Along each flank of a small driverless vehicle, a frame ties the outer ends of two castor brackets together and holds the side cover. Lengths run from the wheel axle, heights from the floor.
- Cover: its back face is flat round the screws, and hollowed outward by up to 5 mm over the wheel. M4 screws at (±282, 38), (±282, 130), (±146, 35) and (0, 162); one more at (282, 184) for the rail above, which turns inward from 195 up. The other flank's rail is the same one turned round, so its screw lies toward the vehicle's other end.
- Brackets: upright plates at ±270, from 91 to 190 high, each on a flat plate from 85 to 91 high that reaches from 262 to 308 from the axle; all are cut to end at the frame's back.
- Fitted from the side, through the frame: a 150 mm wheel with its axle at 75; a pivot flange of 58 mm at (-200, 75); a swing arm from -221 to 152 long and 51 to 120 high, but down to 30 within 58 of the axle; a clamp from 124 to 194 long and 48 to 98 high, which goes in 32 further from the axle and then slides back. On the other flank these lie mirrored.
- Nothing lower than 25.
- Load: a push of 100 N on the cover.
- 120 a year.

I cut this from 4 mm S235 sheet by laser, because it is flat and gets welded to steel brackets. Four millimetres also gives the M4 screws one diameter of thread, so no nuts are needed behind the cover.

The arch follows from what must pass. It is 470 mm wide, which clears the pivot flange by 6 mm, and its top at 153 clears the wheel by 3 mm. Its sill at 44 lies 4 mm under the clamp. The wheel reaches the floor, so the bottom edge is open for 268 mm in the middle. What remains on each side is a tongue 17 mm high, and that carries the cover's lower screw at 146.

The arch is symmetrical, so one piece turned round serves both flanks. Above it, a strip 39 mm high ties the ends together and holds the middle screw.

The part in CadQuery (millimetres):

```python
"""Side frame. Its arch lets wheel, swing arm, pivot and clamp through. x runs outward from the vehicle's middle, y along it from the wheel axle, z up from the floor."""

import cadquery as cq

SKIRT_X = 266
SHELL = 3
SIDE_Y = 292
SIDE_BOLTS = [(s * y, z) for s in (-1, 1) for y, z in ((282, 38), (282, 130), (146, 35))] + [(0, 162)]
RAIL_BOLT = (282, 184)
FLOOR_Z = (27, 32)
FRAME_T = 4
FRAME_X = SKIRT_X - SHELL - FRAME_T
FRAME_TOP = 192
ARCH = (134, 235, 44, 153)
BOLT_D = 4

y, z0, (mouth, wide, sill, top) = SIDE_Y - 2, FLOOR_Z[0], ARCH
half = [(y, FRAME_TOP), (y, z0), (mouth, z0), (mouth, sill), (wide, sill), (wide, top)]
corners = [(y, FRAME_TOP, 5), (mouth, sill, 5), (wide, sill, 8), (wide, top, 20)]

plane = cq.Workplane("YZ", origin=(FRAME_X, 0, 0))
frame = plane.polyline(half + [(-u, v) for u, v in half[::-1]]).close().extrude(FRAME_T)

for u, v, r in corners:
    for s in (-1, 1):
        corner = cq.selectors.NearestToPointSelector((FRAME_X + FRAME_T / 2, s * u, v))
        frame = frame.edges("|X").edges(corner).fillet(r)

holes = plane.pushPoints([*SIDE_BOLTS, RAIL_BOLT]).circle(BOLT_D / 2).extrude(FRAME_T)

result = frame.cut(holes)
```
